This sleeve turns with a spindle shaft at up to 24,000 rpm. It passes the nose nut's clamping force to the front bearing and gives the seal air a true surface to leak along. Measured rearward from the shaft's end, the nut's face is at 12 mm and the bearing's inner ring at 36 mm; that ring is 40 mm in the bore and about 47.8 mm over its shoulder. The shaft is 40 mm from 15 mm back. Two fixed bores of 50.4 mm surround the sleeve, from 12.5 to 20 mm and from 26.5 to 32.9 mm, and air enters between them. They need a running gap of about 0.2 mm a side. Dust and damp come from the front. Yearly need: 1,500.

Clamping, sealing and running true all depend on the faces and the outside being square and concentric with the bore. The sleeve is therefore turned from stainless 420, then ground and passivated.

It is 24 mm long, to fill the space between nut and bearing. The bore is 40.03 mm, so it slides onto the 40 mm shaft with hardly any play to unbalance it. The outside is 50 mm, which leaves 0.2 mm a side in both fixed bores.

Two grooves, 2 mm wide and 1.5 mm deep, lie at 14 and 28 mm from the shaft's end, one under each fixed bore. Each splits its gap into two short throttles with a pocket between. Under the grooves 3.5 mm of wall remains to carry the clamping force.

The last 2 mm are turned down to 47 mm, so that the sleeve bears on the inner ring's shoulder alone and stays off the bearing's seal.

The part in FreeCAD (millimetres):

```python
"""Seal sleeve. Z runs rearward from the nut's face, 12 mm behind the shaft's end."""

import FreeCAD as App
import Part
from FreeCAD import Vector

EDGE = 0.5
CAP_Z = 12
SLEEVE_D = 50
FRONT_BORE = 40
FRONT_Z = 36
FRONT_SHOULDER = 47

SLEEVE_L = FRONT_Z - CAP_Z
bore = FRONT_BORE + 0.03

# (diameter, z) round the half section, rearward along the outside first, with its square edges broken, all but the grooves'
outline = [(SLEEVE_D - 2 * EDGE, 0), (SLEEVE_D, EDGE)]
for z in (2, 16):
    outline += [(SLEEVE_D, z), (SLEEVE_D - 3, z), (SLEEVE_D - 3, z + 2), (SLEEVE_D, z + 2)]
outline += [
    (SLEEVE_D, SLEEVE_L - 2 - EDGE),
    (SLEEVE_D - 2 * EDGE, SLEEVE_L - 2),
    (FRONT_SHOULDER, SLEEVE_L - 2),
    (FRONT_SHOULDER, SLEEVE_L - EDGE),
    (FRONT_SHOULDER - 2 * EDGE, SLEEVE_L),
    (bore + 2 * EDGE, SLEEVE_L),
    (bore, SLEEVE_L - EDGE),
    (bore, EDGE),
    (bore + 2 * EDGE, 0),
]

points = [Vector(d / 2, 0, z) for d, z in outline]
section = Part.Face(Part.makePolygon(points + points[:1]))

result = section.revolve(Vector(0, 0, 0), Vector(0, 0, 1), 360)
Part.show(result)
```
